- Covers a heat-staked plastic head on the front of a drive-bay filler, so that no fastener shows.
- It lies in a recess of a PC-ABS bezel, 7.1 mm wide, 14.1 mm high and 0.3 mm deep, with 0.5 mm corner radii. It must not stand out of the recess, where fingers would catch it.
- Under it is a round seat, 5.5 mm in diameter, within 0.1 mm of the recess's centre. The head in the seat ends 0.25 mm below the recess's floor.
- Placed by hand, in a few seconds.
- Flame rating V-0; stored at up to 65 °C.
- 200,000 a year.

Only a thin film fits a 0.3 mm recess. This one is polycarbonate V0, 0.25 mm thick with its adhesive, so it lies 0.05 mm below the bezel's face and no edge meets a finger. A self-adhesive back holds it without a separate glue step.

The outline is 6.8 x 13.8 mm, which leaves 0.15 mm all round for placing by hand. The 0.5 mm corner radii follow the recess and suit a steel-rule die, which cuts the film flat in one stroke.

The weak place is beside the seat, where only about 0.6 mm of film is left to stick on. Above and below the seat there are 4.1 mm, and these carry the bond. Adhesion after storage at 65 °C is to be tested.

The part in CadQuery (millimetres):

```python
"""Right overlay."""

import cadquery as cq

WIDTH = 76
HEIGHT = 15.5
LEFT_NOTCH, RIGHT_NOTCH = (-28, -9.2), (13.5, 29.5)
LIP_X = 15.7
FRAME = 0.7
FILM = 0.25
FILM_GAP = 0.15
FILM_R = 0.5
FACES = {"left": (-WIDTH / 2, LEFT_NOTCH[0]), "centre": (LEFT_NOTCH[1], LIP_X), "right": (RIGHT_NOTCH[1], WIDTH / 2)}


def overlay_size(face):
    a, b = FACES[face]
    return b - a - 2 * (FRAME + FILM_GAP), HEIGHT - 2 * (FRAME + FILM_GAP)


face = "right"

result = (
    cq.Workplane("XY")
    .rect(*overlay_size(face))
    .extrude(FILM)
    .edges("|Z")
    .fillet(FILM_R)
)
```
